A removable steel plate shuts a cable hatch inside a robot's base, and it needs a seal. Take the hatch's centre as datum. The hatch is 228 mm wide and 98 high, in an iron wall left as cast. The plate is flat, 296 × 122 mm, and is screwed to four bosses, 18 mm across, at ±138 and ±40 mm. They stand 4 mm proud of the wall, so the plate stops there whatever the seal does.

Hoses run on one side of the wall and electrical sockets sit on the other. Drips and dust must not pass; there is no pressure. A bracket 216 mm wide goes through the hatch with the plate, so leave the opening free. When the plate is drawn out for a harness repair, the seal should come with it. We build 800 robots a year.

The gap is nominally 4 mm, but one of its faces is a rough casting. Solid rubber would need a high force to follow it and could bow the plate between its four screws. Closed-cell foam follows it gently and does not soak up water.

I make it 6 mm thick, so the bosses stop it at two thirds of its height. Where the wall lies a millimetre low, the foam is still squeezed by one.

The frame measures 254 × 122 mm outside, flush with the plate's long edges and 2 mm clear of the bosses at each end. Its window matches the hatch at 228 × 98, which leaves a rim of 13 mm at the ends and 12 along the top and bottom. All corners have a 6 mm radius.

It is cut in one piece from self-adhesive sheet on a steel-rule die, so there is no joint to leak, and is stuck to the plate.

CAD program (build123d, mm):

```python
"""Gland gasket. Closed-cell foam, thick enough for the cast wall; the wall's bosses limit its squeeze."""

from build123d import *

PANEL_R = 6
GLAND_H = 122
HATCH_W = 228
HATCH_H = 98
FOAM_W = 254
FOAM_T = 6


def spot(axis, level, at=(0, 0)):
    """The point at a level along an axis; at is (y, z) for X, (x, z) for Y and (x, y) for Z."""
    u, v = at
    return Vector({"X": (level, u, v), "Y": (u, level, v), "Z": (u, v, level)}[axis[-1]])


def way(axis):
    return spot(axis, -1 if axis[0] == "-" else 1)


def rectangle(u0, u1, v0, v1):
    return [(u0, v0), (u1, v0), (u1, v1), (u0, v1)]


def centred(length, width, at=(0, 0)):
    return rectangle(at[0] - length / 2, at[0] + length / 2, at[1] - width / 2, at[1] + width / 2)


CUT = Mode.SUBTRACT


def sketch_plane(axis, level):
    return {"X": Plane.YZ, "Y": Plane.XZ, "Z": Plane.XY}[axis].offset(-level if axis == "Y" else level)


def drawn(plane, outline, r=0):
    """A sketch of one outline; r rounds all corners, or each by its own radius."""
    radii = r if isinstance(r, (tuple, list)) else [r] * len(outline)
    with BuildSketch(plane) as sketch:
        add(Face(Wire.make_polygon(outline)))
        for radius in sorted(set(radii) - {0}):
            corners = [Vector(p) for p, own in zip(outline, radii) if own == radius]
            fillet([v for v in sketch.vertices() if any((Vector(v) - c).length < 1e-4 for c in corners)], radius)
    return sketch.sketch


def prism(axis, outline, start, end, r=0, mode=Mode.ADD):
    extrude(drawn(sketch_plane(axis, min(start, end)), outline, r), abs(end - start), dir=way(axis), mode=mode)


with BuildPart() as gasket:
    prism("Z", centred(FOAM_W, GLAND_H), 0, FOAM_T, PANEL_R)
    prism("Z", centred(HATCH_W, HATCH_H), 0, FOAM_T, PANEL_R, CUT)

result = gasket.part
```
